This is the first reduction's output pinion in a small servo: it carries a 1 mm brass wheel and drives a 49-tooth wheel of module 0.3, shifted inward by 0.45 module, at 9 mm centres. With z = 0 at its lower end, the brass wheel lies at z = 0.1 to 1.1 and the driven face at z = 1.5 to 3.3; a bush flange below and another gear above, turning on the same fixed 2 mm h6 axle, leave 3.8 mm between them. Some 30,000 are used a year, each running in grease at up to 4,150 rpm and passing 0.034 N m at stall.

Speed matters more here than load. The teeth see 0.034 / 0.00165 = 21 N, but the bore rubs on its axle at 4,150 rpm, so I want a hard, smooth gear: 16MnCr5, reamed to 2.03 mm, hobbed and case-hardened.

The centres give 60 teeth at module 0.3, hence 11. An outward shift of 0.45 module avoids undercutting and also thickens the ring between bore and roots, which is still only 0.4 mm.

The pinion is 3.6 mm long. Its teeth run from end to end, and the lowest 1.1 mm is turned down from 4.08 to 3.6 mm across. That stub presses into a toothed hole in the brass wheel, and the step above it sets the wheel's height. The stub stands 0.1 mm below the wheel, so steel and not the wheel's face meets the bush flange.

CAD program (FreeCAD, mm):

```python
"""First pinion."""

import math
import FreeCAD as App
import Part
from FreeCAD import Vector

PRESSURE_ANGLE, SHIFT, PINION_ADDENDUM, BACKLASH = 20, 0.45, 0.85, 0.02

teeth, module = 11, 0.3
pitch_r = teeth * module / 2
tip_r = pitch_r + module * (PINION_ADDENDUM + SHIFT)
root_r = pitch_r - module * (1.25 - SHIFT)

EDGE = 0.1
AXLE_D = 2  # the size of the smallest reamer
RUNNING_BORE = AXLE_D + 0.03
FIRST_L = 3.6
FIRST_SEAT_D = 3.6
FIRST_SEAT_L = 1.1


def polar(r, angle):
    return Vector(r * math.cos(math.radians(angle)), r * math.sin(math.radians(angle)), 0)


def half_section(points):
    """The (radius, z) outline of a round piece, ready to revolve about z."""
    # drawn on the -x side, so that the seam falls in a tooth gap
    corners = [Vector(-r, 0, z) for r, z in points]
    return Part.Face(Part.makePolygon(corners + corners[:1]))


def bore_profile(d, z0, z1, mouth=EDGE):
    """A through hole with both mouths chamfered, from the top down."""
    return [(d / 2 + mouth, z1), (d / 2, z1 - mouth), (d / 2, z0 + mouth), (d / 2 + mouth, z0)]


def tooth_gaps(length):
    """The gaps between involute teeth; a tooth is centred on +x."""
    alpha = math.radians(PRESSURE_ANGLE)
    base_r = pitch_r * math.cos(alpha)
    thickness = module * (math.pi / 2 + 2 * SHIFT * math.tan(alpha)) - BACKLASH

    def involute(a):
        return math.tan(a) - a

    def half_gap(r):
        roll = involute(math.acos(min(1, base_r / r)))
        return 180 / teeth - math.degrees(thickness / (2 * pitch_r) + involute(alpha) - roll)

    start, end = max(base_r, root_r), tip_r + 0.02
    edges = []
    for side in (-1, 1):
        flank = [polar(r, side * half_gap(r)) for r in (start, (start + end) / 2, end)]
        edges.append(Part.Arc(*flank).toShape())
        if start > root_r:
            edges.append(Part.makeLine(polar(root_r, side * half_gap(start)), flank[0]))
        edges.append(Part.makeLine(flank[-1], Vector(end + module, 0, 0)))
    edges.append(Part.Arc(*[polar(root_r, side * half_gap(start)) for side in (-1, 0, 1)]).toShape())

    gap = Part.Face(Part.Wire(Part.sortEdges(edges)[0])).extrude(Vector(0, 0, length))
    return [gap.rotated(Vector(0, 0, 0), Vector(0, 0, 1), (i + 0.5) * 360 / teeth) for i in range(teeth)]


def pinion_profile(length, seat_d, seat_l):
    """The blank of a pinion, from its seat end at z = 0."""
    return [(seat_d / 2 - EDGE, 0), (seat_d / 2, EDGE), (seat_d / 2, seat_l), (tip_r, seat_l), (tip_r, length - EDGE), (tip_r - EDGE, length)]


profile = pinion_profile(FIRST_L, FIRST_SEAT_D, FIRST_SEAT_L)
section = half_section(profile + bore_profile(RUNNING_BORE, 0, FIRST_L))
piece = section.revolve(Vector(0, 0, 0), Vector(0, 0, 1), 360)

result = piece.cut(tooth_gaps(FIRST_L))
Part.show(result)
```
